A robot's forearm has a belt drive on its right flank and plugs and cables on its left. A cover closes each flank, and one shape must fit both when turned half round the forearm's axis.

Datum: forearm axis; f counts forward from the elbow, x outward from the axis.

- Seat: flat flank at x = 42, from f = 152 forward.
- Threads: M3, 7 mm deep, at f = 163 on the centre line and at f = 258, 26 mm above and below it.
- Inside it, a pulley 22 mm across at f = 200 reaches x = 54.4. The belt runs on to f = 302. On the left, plugs and cables reach x = 53, and a 4 mm cable loops round ahead of the wrist axis as far as f = 332.
- The forearm's outline is 94 mm high at f = 152 and 84 mm at f = 296, and ends round the wrist axis at f = 302 with 42 mm radius.
- It carries no load but knocks, and comes off for service.
- 160 a year, painted orange to match the arm.

At 160 a year, with a curved outside that must flow on from the forearm, I print this in PA12 powder. That needs no mould, and the bosses can stand wherever the screws are.

The skin is 2.5 mm thick and reaches x = 58. This leaves about 1 mm over the pulley, the tightest place on the belt's side. On the left, the 4 mm cable that loops ahead of the wrist axis has no room as drawn: it touches the skin near f = 325, about 24 mm above the axis, and would rub there as the wrist tilts. It must be tucked in before the cover goes on, but that only keeps it clear of the rim, for its bend of 12 mm radius should not get tighter. The skin must also be hollowed 1 mm deeper inside from f = 318 to f = 332, above and below alike; this gives the cable about 1 mm too, and leaves 1.5 mm of PA12. Top and bottom are symmetrical, so the same piece fits either flank after half a turn.

Three M3 screws hold it. Each head sits in a 7 mm well on a 3 mm seat, so an M3 x 8 screw has 5 mm left for the thread. The two front bosses are 11 mm across, which leaves 2 mm of wall round the well. The rear boss is 20 mm across, and its well opens into a cone.

The rear edge stops 0.4 mm short of the forearm's shoulder, so that paint and print tolerance do not jam it.

CAD program (build123d, mm):

```python
"""Forearm cover, drawn for the right flank as seen from ahead, where x is positive. The origin is the brief's datum; forward is -y, so f = -y, and z is up."""

import math
from bisect import bisect
from functools import cache
from itertools import accumulate
from build123d import *

X, Y, Z = Vector(1, 0, 0), Vector(0, 1, 0), Vector(0, 0, 1)


def on_x(x, spots=((0, 0),)):
    return [Vector(x, u, v) for u, v in spots]


CLEAR = {3: 3.4, 4: 4.5, 5: 5.5, 6: 6.6, 8: 9, 10: 11}
COVER_WALL = 2.5
COVER_SEAT = 3
FOREARM_ROWS = [(128, 47, 47, 2), (136, 47, 47, 2), (152, 47, 53, 2.7), (178, 46, 58, 3.8), (240, 44, 58, 4), (296, 42, 58, 4), (344, 42, 58, 4)]
FORK_R = 42
CHEEK_X = 42
COVER_F = 152
FOREARM_COVER_SCREWS = [(-163, 0), (-258, -26), (-258, 26)]
COVER_DISH = [(0, 3), (3.5, 3), (11, 15), (0, 15)]  # round the rear screw of a forearm cover, from its seat


def facing(point, way, x_dir=None):
    """The place whose z axis points along way."""
    return Plane(Vector(point), x_dir=x_dir, z_dir=way).location


def spun(profile):
    """A solid of revolution about z through (r, z) corners."""
    return Solid.revolve(Face(Wire.make_polygon([(r, 0, z) for r, z in profile])), 360, Axis.Z)


def revolved(profile, points=((0, 0, 0),), way=Z, mode=Mode.ADD):
    with Locations(*[facing(p, way) for p in points]):
        add(spun(profile), mode=mode)


def boss(points, way, d, height, mode=Mode.ADD):
    """Round bosses that rise from the points along way."""
    revolved([(0, 0), (d / 2, 0), (d / 2, height), (0, height)], points, way, mode)


def bore(points, way, d, depth, above=0, lead=0):
    """Flat-bottomed bores in a face that looks along way, cleared to above over it."""
    mouth = [(d / 2, -lead), (d / 2 + lead, 0)] + [(d / 2 + lead, above)] * bool(above) if lead else [(d / 2, above)]
    revolved([(0, -depth), (d / 2, -depth), *mouth, (0, above)], points, way, Mode.SUBTRACT)


def block(x0, x1, y0, y1, z0, z1, mode=Mode.ADD):
    add(Solid.make_box(abs(x1 - x0), abs(y1 - y0), abs(z1 - z0), Plane((min(x0, x1), min(y0, y1), min(z0, z1)))), mode=mode)


def prism(plane, points, height, radius=0, mode=Mode.ADD):
    with BuildSketch(plane) as outline:
        Polygon(*points, align=None)
        if radius:
            fillet(outline.vertices(), radius)
    extrude(outline.sketch, amount=height, dir=plane.z_dir, mode=mode)


def section_at(x, y0, y1, z0, z1, n, slope):
    """The outline across X at x. n: 2 an ellipse, 4 nearly square. Both halves lean in from z = 0 by slope, the draft."""
    y, half, edges = (y0 + y1) / 2, (y1 - y0) / 2, []
    for high in (z1, z0):
        lean = min(slope * abs(high), 0.6 * half)
        turns = [k * math.pi / 400 for k in range(401)]
        rise = [abs(math.sin(t)) ** (2 / n) if 0 < k < 400 else 0 for k, t in enumerate(turns)]
        fine = [Vector(x, y + (half - lean * r) * math.copysign(abs(math.cos(t)) ** (2 / n), math.cos(t)), high * r) for t, r in zip(turns, rise)]
        run = [0, *accumulate((b - a).length for a, b in zip(fine, fine[1:]))]
        spots = [(bisect(run, s := run[-1] * k / 12) - 1, s) for k in range(1, 12)]
        points = [fine[0], *(fine[i] + (fine[i + 1] - fine[i]) * ((s - run[i]) / (run[i + 1] - run[i])) for i, s in spots), fine[-1]]
        ways = [Vector(0, -lean, way * high).normalized() * (run[-1] / 12) for way in (1, -1)]
        edges.append(Edge.make_spline(points, ways, parameters=list(range(13)), scale=False))
    return Wire(edges)


def rounded(row, depth, how):
    """Rows that close an end over depth: a "barrel" about z, or "flat" with an edge of that radius."""
    x, y0, y1, z0, z1, n = row
    y, out = (y0 + y1) / 2, []
    for f in (0.15, 0.22, 0.3, 0.4, 0.5, 0.6, 0.7, 0.8, 0.87, 0.93, 0.97, 0.99, 1)[2 * (how == "flat"):]:
        fy, fz, edge = (f, 1 - (1 - f) ** 4 * 0.6, 0) if how == "barrel" else (1, 1, abs(depth) * (1 - f))
        out.append((x + depth * (1 - math.sqrt(1 - f * f)), y + (y0 - y) * fy + edge, y + (y1 - y) * fy - edge, z0 * fz + edge, z1 * fz - edge, n))
    return out


def even(rows, count=36):
    """Rows at even steps, on curves that pass through the given ones and never overshoot them."""
    steps = [math.hypot(b[0] - a[0], max(abs(v - u) for u, v in zip(a[1:5], b[1:5]))) for a, b in zip(rows, rows[1:])]
    rates = [[(v - u) / h for u, v in zip(a, b)] for a, b, h in zip(rows, rows[1:], steps)]
    slopes = [rates[0], *([2 * p * q / (p + q) if p * q > 0 else 0 for p, q in zip(a, b)] for a, b in zip(rates, rates[1:])), rates[-1]]
    out = []
    for i in range(count):
        s, k = i * sum(steps) / (count - 1), 0
        while k < len(steps) - 1 and s > steps[k]:
            s, k = s - steps[k], k + 1
        t, h = s / steps[k], steps[k]
        out.append([(1 + 2 * t) * (1 - t) ** 2 * a + t * (1 - t) ** 2 * h * p + t * t * (3 - 2 * t) * b + t * t * (t - 1) * h * q for a, b, p, q in zip(rows[k], rows[k + 1], slopes[k], slopes[k + 1])])
    return out


def flowing(rows, wall=0, start=None, end=None):
    """A smooth solid that runs forward through rows of (f, bottom, top, half width, fullness), drafted from x = 0; with wall, the room inside."""
    rows = [(f, low + wall, high - wall, wall - half, half - wall, n) for f, low, high, half, n in rows]
    for way, how in ((1, start), (-1, end)):
        first, rest = (rows[0], rows[1:]) if way > 0 else (rows[-1], rows[-2::-1])
        first = (first[0] + way * (wall if how else -bool(wall)), *first[1:])
        rows = ((rounded(first, way * (how[0] - wall), how[1]) if how else [first]) + rest)[::way]
    rows = even(rows)
    near = [(rows[max(k - 1, 0)], rows[min(k + 1, len(rows) - 1)]) for k in range(len(rows))]
    steep = [min(math.hypot(1, max(abs(b[1] - a[1]), abs(b[2] - a[2])) / (b[0] - a[0])), 4) for a, b in near]
    forward = Plane((0, 0, 0), x_dir=-Y, z_dir=-X)
    return Solid.make_loft([forward * section_at(*r, math.tan(math.radians(1.5)) * s) for r, s in zip(rows, steep)])


def between(f0, f1, crown=0):
    """All that lies from f0 to f1; crown is how far both ends bulge at x = 0."""
    with BuildPart() as zone:
        prism(Plane.XY.offset(-100), [(-70, -f0), (0, crown - f0), (70, -f0), (70, -f1), (0, -f1 - crown), (-70, -f1)] if crown else [(-70, -f0), (70, -f0), (70, -f1), (-70, -f1)], 300)
    return zone.part


@cache
def forearm_skin(wall=0):
    return flowing([(f, -h, h, w, n) for f, h, w, n in FOREARM_ROWS], wall, end=(FORK_R, "barrel"))


@cache
def make_forearm_cover():
    seat = CHEEK_X + COVER_SEAT
    with BuildPart() as room:
        add(forearm_skin(COVER_WALL) & between(COVER_F + 3, 360))
        boss(on_x(CHEEK_X - 2, FOREARM_COVER_SCREWS), X, 11, 30, Mode.SUBTRACT)
        boss(on_x(CHEEK_X - 2, FOREARM_COVER_SCREWS[:1]), X, 20, 30, Mode.SUBTRACT)
    with BuildPart() as cover:
        add(forearm_skin())
        block(CHEEK_X, 70, -360, -COVER_F - 0.4, -60, 60, Mode.INTERSECT)
        add(room.part, mode=Mode.SUBTRACT)
        bore(on_x(seat, FOREARM_COVER_SCREWS), X, 7, 0, above=20)
        revolved(COVER_DISH, on_x(seat, FOREARM_COVER_SCREWS[:1]), X, Mode.SUBTRACT)
        bore(on_x(seat, FOREARM_COVER_SCREWS), X, CLEAR[3], COVER_SEAT)
    return cover.part


result = make_forearm_cover()
```
